Design the platform that a 155 kg workshop compressor stands on and is lifted by. Datum: centre of the plan at floor level; x right, y rearward, z up; mm.

- Deck top at z = 130. The cabinet walls on it enclose 810 x 500.
- M6 screws enter from above. Walls: (±391; -170, 0, 170) and (160, 340; ±236). Electrical box: (185, 225; -178, -2). Receiver legs: (313.3, 196.4), (143.6, 121.6), (293.2, 12.0).
- Four M8 studs of the pump's mounts: (-327, 17; -110, 170).
- Two door tabs, 30 x 1.5, drop in at (-303, -3; -230) and tip 12 degrees.
- Truck tines, 125 x 50, pass front to rear at x = ±200, z = 60. Channels 162 wide will be welded beneath to guide them.

Nobody can hold a nut below during final assembly. Indoors, with oil drips. 400 a year.

The base has to carry the machine, take truck tines and accept screws from above only. I make it from one 3 mm S235 sheet, laser cut, folded down on all four sides, welded at the corners and powder coated.

The sides reach the floor, and the two end walls turn in by 25 mm there to give a broad footing. Front and rear walls have openings of 150 x 80 mm, which leave 12.5 mm beside a tine and 15 mm above and below. The tines lift against the upper edges of these openings: 155 x 9.81 / 4 = 380 N on each on average, more on the heavier left side, with 30 mm of wall and deck above.

Seventeen 8.7 mm holes take pressed-in M6 nuts, so no one has to reach below for these screws. Ten of them, along the walls, end 3.7 mm from a fold, which would pull them out of round, so these ten are laser cut at 5 mm and drilled out to 8.7 mm after folding. The 27 mm between opening and deck keeps nuts and screw ends clear of the tines. The mounts' studs get 9 mm holes, and their nuts go on from below before anything else is built on the deck. The door slots are 32 x 6 mm, wide enough for a 1.5 mm tab to tip.

The model, in FreeCAD:

```python
"""Base, modelled upside down: z = 0 is the deck's top, z runs down to the floor and y to the front."""

import math

import FreeCAD as App
import Part
from FreeCAD import Vector

BOTH = (1, -1)
WIDTH = 810
DEPTH = 500
BASE_H = 130
BASE_T, FLANGE, INSET = 3, 25, 14  # sheets, flanges and their screw line
FORK_W, FORK_H, FORK_X, FORK_Z = 150, 80, 200, 60
DOOR_W = 504
DOOR_X = (DOOR_W - WIDTH) / 2
LATCH_X = 150
TAB_W = 30
TAB_D = 17
CLINCH_D = 8.7
PUMP_X = -155
FRAME_Y = 30
MOUNT_X = 172
MOUNT_Y = 140
TANK_X = 250
TANK_Y = 110
TANK_D = 168
LEG_T = 4
LEG_W = 40
LEG_FOOT = 45
LEG_ANGLES = range(40, 360, 120)
BOX_X = 245
BOX_Y = -90

BEND = 2 * BASE_T  # outer radius of the folds
EDGE_X = WIDTH / 2 - INSET
X_AXIS = Vector(1, 0, 0)
Y_AXIS = Vector(0, 1, 0)


def leg_seat(angle):
    """The screw point of the tank leg at this angle."""
    a = math.radians(angle + 90)
    x, y = (LEG_FOOT - LEG_T) / 2 + 5, -(TANK_D + LEG_W) / 2
    return (
        TANK_X + x * math.cos(a) - y * math.sin(a),
        TANK_Y + x * math.sin(a) + y * math.cos(a),
    )


# Seats in plan, seen from above the installed base
SIDE_SEATS = [(s * EDGE_X, y) for s in BOTH for y in (-170, 0, 170)]
BACK_SEATS, FRONT_SEATS = ([(x, s * (DEPTH / 2 - INSET)) for x in (160, 340)] for s in BOTH)
BOX_SEATS = [(BOX_X - x, BOX_Y + y) for y in (-88, 88) for x in (20, 60)]
LEG_SEATS = [leg_seat(a) for a in LEG_ANGLES]
BASE_SEATS = SIDE_SEATS + FRONT_SEATS + BACK_SEATS + BOX_SEATS + LEG_SEATS
MOUNTS = [(PUMP_X + s * MOUNT_X, FRAME_Y + y) for s in BOTH for y in (-MOUNT_Y, MOUNT_Y)]


def block(w, d, h, x=0, y=0, z=0):
    """A box centred on x and y that stands on z."""
    return Part.makeBox(w, d, h, Vector(x - w / 2, y - d / 2, z))


def rounded(box, axis, r, bottom_only=False):
    """The box with its edges along this axis rounded, all four or just the bottom two."""
    edges = [e for e in box.Edges if abs(e.tangentAt(e.FirstParameter).dot(axis)) > 0.99]
    if bottom_only:
        edges = [e for e in edges if e.CenterOfMass.z < box.CenterOfMass.z]
    return box.makeFillet(r, edges)


def holes(seats, d):
    """Holes at these seats, through the sheet of the base, which is installed upside down."""
    return [Part.makeCylinder(d / 2, BASE_T, Vector(x, -y, 0)) for x, y in seats]


# Sheet with the flanges at +x and -x, whose lips turn in at the top
length = DEPTH - 2 * BEND
sides = rounded(block(WIDTH, length, BASE_H), Y_AXIS, BEND)
sides = sides.cut(
    rounded(
        block(WIDTH - 2 * BASE_T, length, BASE_H - 2 * BASE_T, z=BASE_T),
        Y_AXIS,
        BASE_T,
    )
)
sides = sides.cut(block(WIDTH - 2 * FLANGE, length, BASE_H, z=BASE_H / 2))

# Sheet with the plain flanges at +y and -y
length = WIDTH - 2 * BEND
ends = rounded(block(length, DEPTH, BASE_H), X_AXIS, BEND, bottom_only=True)
ends = ends.cut(
    rounded(
        block(length, DEPTH - 2 * BASE_T, BASE_H, z=BASE_T),
        X_AXIS,
        BASE_T,
        bottom_only=True,
    )
)

# Walls run on into the corners above the bends
end_walls = [
    block(WIDTH, BASE_T, BASE_H - 2 * BASE_T, y=s * (DEPTH - BASE_T) / 2, z=2 * BASE_T)
    for s in BOTH
]
side_walls = [
    block(
        BASE_T,
        DEPTH - 2 * BASE_T - 1,
        BASE_H - 4 * BASE_T,
        x=s * (WIDTH - BASE_T) / 2,
        z=2 * BASE_T,
    )
    for s in BOTH
]

forks = [
    rounded(
        block(FORK_W, 2 * DEPTH, FORK_H, x=s * FORK_X, z=BASE_H - FORK_Z - FORK_H / 2),
        Y_AXIS,
        BASE_T,
    )
    for s in BOTH
]

# slots for the door's tabs
slots = [
    block(TAB_W + 2, 6, BASE_T, x=DOOR_X + s * LATCH_X, y=DEPTH / 2 - TAB_D - 3)
    for s in BOTH
]

result = sides.fuse(ends)
for wall in end_walls + side_walls:
    result = result.fuse(wall)
result = result.removeSplitter()
result = result.cut(forks + slots + holes(MOUNTS, 9) + holes(BASE_SEATS, CLINCH_D))
result = result.removeSplitter()

Part.show(result)
```
